When a carrier's sheet-metal body is lowered over its frame, two upright guides have to steer it before its fittings pass the frame's rails, which happens with 145 mm still to go. Each guide is fixed in a 4 mm base plate. Measured from that plate's underside, a rubber ring in the body, 14 mm in bore, comes to rest 14 mm up, and the body's roof ends at 195 mm. With the body in place, the guide also holds its skirt, with about 1 mm of play all round. Expect a careless push of 100 N at the tip. A drilling jig for the rails hangs on the same two guides, 482 mm apart. The frame is powder coated; 240 guides a year.

I make it a plain round pin of S235 bright bar, 12 mm in diameter, which gives 1 mm of play in the 14 mm ring. Bright bar is round and true enough for the jig, so only the ends are turned.

It is 184 mm long with its foot flush with the plate's underside. The ring then meets the tip 170 mm before the end of its travel, 25 mm before the fittings reach the rails, and 11 mm stay free under the roof.

The top 15 mm taper to a 4 mm tip, so the ring finds the pin even when the body arrives some 5 mm off. A push of 100 N there bends the pin at the plate with 100 x 180 = 18,000 N mm, or 106 MPa, less than half of the yield strength.

The foot has a 0.5 mm chamfer to start it in its hole, where it is welded.

The part in build123d (millimetres):

```python
"""Pilot pin. Stands in its hole, flush with the base plate's underside at z = 0."""

from build123d import *

PIN_D = 12
PIN_L = 184
PIN_TIP, PIN_CONE, PIN_EDGE = 4, 15, 0.5


def half_section(*corners):
    """The section of a round piece, from (diameter, z) corners."""
    with BuildSketch(Plane.XZ) as section:
        with BuildLine():
            Polyline(*[(d / 2, z) for d, z in corners], close=True)
        make_face()
    return section.sketch


with BuildPart() as pin:
    revolve(half_section((0, 0), (PIN_D - 2 * PIN_EDGE, 0), (PIN_D, PIN_EDGE), (PIN_D, PIN_L - PIN_CONE), (PIN_TIP, PIN_L), (0, PIN_L)), Axis.Z)

result = pin.part
```
